- The part is an idler gear between the sun and the fixed ring of a planetary gearbox; three share the load. 9,000 a year.
- Sun: 24 teeth. Ring: 96 teeth, 12.5 wide. Both are spur, module 0.6, 20°.
- Datum: the gearbox axis; this gear's centre lies 18 mm off it.
- It runs on an 8 mm pin through a needle cage 8 x 11 x 10, whose needles roll directly in the gear.
- It sits in a carrier window 12.5 wide, between two loose hardened washers, 8 x 14 x 1. Gear and washers go in together from the side, before the pin.
- Peak load: 463 N at each mesh, reversing, and 926 N on the needles. 1,600 rpm on the pin, in oil.
- Backlash matters: about 0.016 mm in each mesh.
- The shop can't finish teeth after hardening.

The centre distance fixes the count: 0.3 x (24 + z) = 18 gives 36 teeth. Both the teeth and the needles' track must be hard over a tough core, so the gear is 16MnCr5, hobbed and case hardened. The bore is then ground to 11.005 as a raceway.

Since the teeth stay as the quench leaves them, the hob cuts them 0.075% small and they grow to size. Each tooth is 0.008 thinner than nominal; with the same on its partner, that makes the 0.016 of play.

Each face has a seat, 14.2 across and 0.5 deep, that holds a greased washer in line while the pin goes in. The gear is 11.3 wide, so gear and washers measure 12.3 and leave 0.2 of end play. Between washer seat and tooth root 2.9 mm of metal remains. The tooth ends are chamfered by 0.5.

CAD program (build123d, mm):

```python
"""Planet, drawn about its own axis, which lies 18 mm off the gearbox's; z = 0 is one end face."""

import math
from build123d import *

MODULE, PRESSURE_ANGLE, THINNING = 0.6, 20, 0.008  # with 0.01 of play in the needles, the output has 5 arcmin of backlash
PLANET_TEETH = 36
PLANET_W, PLANET_BORE, TOOTH_LEAD = 11.3, 11.005, 0.5
THRUST_D = 14
THRUST_SEAT_D, THRUST_SEAT = THRUST_D + 0.2, 0.5  # each washer lies greased in a seat of the planet, which centres it for the pin


def polar(radius, degrees):
    return radius * math.cos(math.radians(degrees)), radius * math.sin(math.radians(degrees))


def section(outside, bore=None):
    """Half section of a round piece; without a bore it is closed along the axis."""
    bore = bore or [(0, outside[0][1]), (0, outside[-1][1])]
    with BuildSketch(Plane.XZ) as half:
        Polygon(*[(d / 2, z) for d, z in [*outside, *bore[::-1]]], align=None)
    return half.sketch


def flank(teeth, inner, outer, thinning):
    """One involute flank from inner to outer radius, as (radius, degrees from the tooth's middle)."""
    alpha, pitch_d = math.radians(PRESSURE_ANGLE), MODULE * teeth
    base = pitch_d / 2 * math.cos(alpha)
    start = max(inner + 0.3 * MODULE, base)
    radii = [start + (outer - start) * (k / 4) ** 1.5 for k in range(5)]
    rolled = [math.acos(min(base / r, 1)) for r in radii]
    half = (math.pi * MODULE / 2 - thinning) / pitch_d + math.tan(alpha) - alpha
    return [(r, math.degrees(half - math.tan(a) + a)) for r, a in zip(radii, rolled)]


def toothed(teeth, inner, outer, thinning, z=0):
    """A spur gear's outline, with round roots and a tooth on +x."""
    side, step = flank(teeth, inner, outer, thinning), 360 / teeth
    foot, tip = side[0], side[-1]
    with BuildSketch(Plane.XY.offset(z)) as outline:
        with BuildLine():
            for middle in (k * step for k in range(teeth)):
                for way in (-1, 1):
                    Spline([polar(r, middle + way * a) for r, a in side])
                ThreePointArc(polar(outer, middle - tip[1]), polar(outer, middle), polar(outer, middle + tip[1]))
                ThreePointArc(polar(foot[0], middle + foot[1]), polar(inner, middle + step / 2), polar(foot[0], middle + step - foot[1]))
        make_face()
    return outline.sketch


def tip_d(teeth):
    return MODULE * (teeth + 2)


def spur(teeth):
    """Teeth a little longer than the blank that trims them."""
    return toothed(teeth, MODULE * (teeth - 2.5) / 2, tip_d(teeth) / 2 + 0.05, THINNING)


PLANET_TIP = tip_d(PLANET_TEETH)
PLANET_OUTSIDE = [(PLANET_TIP - 2 * TOOTH_LEAD, 0), (PLANET_TIP, TOOTH_LEAD), (PLANET_TIP, PLANET_W - TOOTH_LEAD), (PLANET_TIP - 2 * TOOTH_LEAD, PLANET_W)]
PLANET_MOUTH = [(THRUST_SEAT_D, 0), (THRUST_SEAT_D, THRUST_SEAT), (PLANET_BORE + 0.6, THRUST_SEAT), (PLANET_BORE, THRUST_SEAT + 0.3)]
PLANET_INSIDE = [*PLANET_MOUTH, *[(d, PLANET_W - z) for d, z in PLANET_MOUTH[::-1]]]

with BuildPart() as planet:
    extrude(spur(PLANET_TEETH), PLANET_W, dir=(0, 0, 1))
    revolve(section(PLANET_OUTSIDE, PLANET_INSIDE), Axis.Z, mode=Mode.INTERSECT)

result = planet.part
```
